At the end of each conveyor lane, a removable stop is bolted to the frame through this piece, which is welded across the end of a horizontal 80 mm square tube. The stop has four M8 screws in a rectangle 170 mm wide and 80 high, whose centre lies 25 mm below the tube's axis. A shutter running in at 0.5 m/s pushes the stop away from the tube with about 4 kN, 195 mm above that axis. Lane rails begin level with the tube's top, so this piece may stand no higher. The plant is dusty and oily. Sixteen are needed a year.

The push acts above the joint, so it pulls on the upper screws while the stop pivots on the pad's lower edge. That is 4 kN × 285 mm = 1.14 kN m, or about 5 kN in each upper screw.

Those screws sit 45 mm outside the tube's sides, so the pad bends like a short shelf. The lower screw on each side adds 1.2 kN. With 10 mm of S235, and taken over the full height of 130, the stress is 6.3 kN × 45 mm / 2,170 mm³ = 131 MPa. The same 10 mm gives the M8 threads more than a diameter of depth.

I laser-cut it as a plain 220 × 130 rectangle, which leaves 25 mm round the screws. Its upper edge is level with the tube's top, and the surplus height hangs below. The threads are cut after welding, because the heat would pull the pattern out of place.

CAD program (CadQuery, mm):

```python
"""Stop pad. x runs across the lane and y up from the middle of the screws, 25 below the tube's axis; z = 0 lies on the tube's end."""

import cadquery as cq

STOP_PAD = (220, 130, 10)
STOP_SCREWS = (170, 80)

result = (
    cq.Workplane("XY")
    .box(*STOP_PAD, centered=(True, True, False))
    .faces(">Z")
    .workplane()
    .rarray(*STOP_SCREWS, 2, 2)
    .hole(8)
)
```
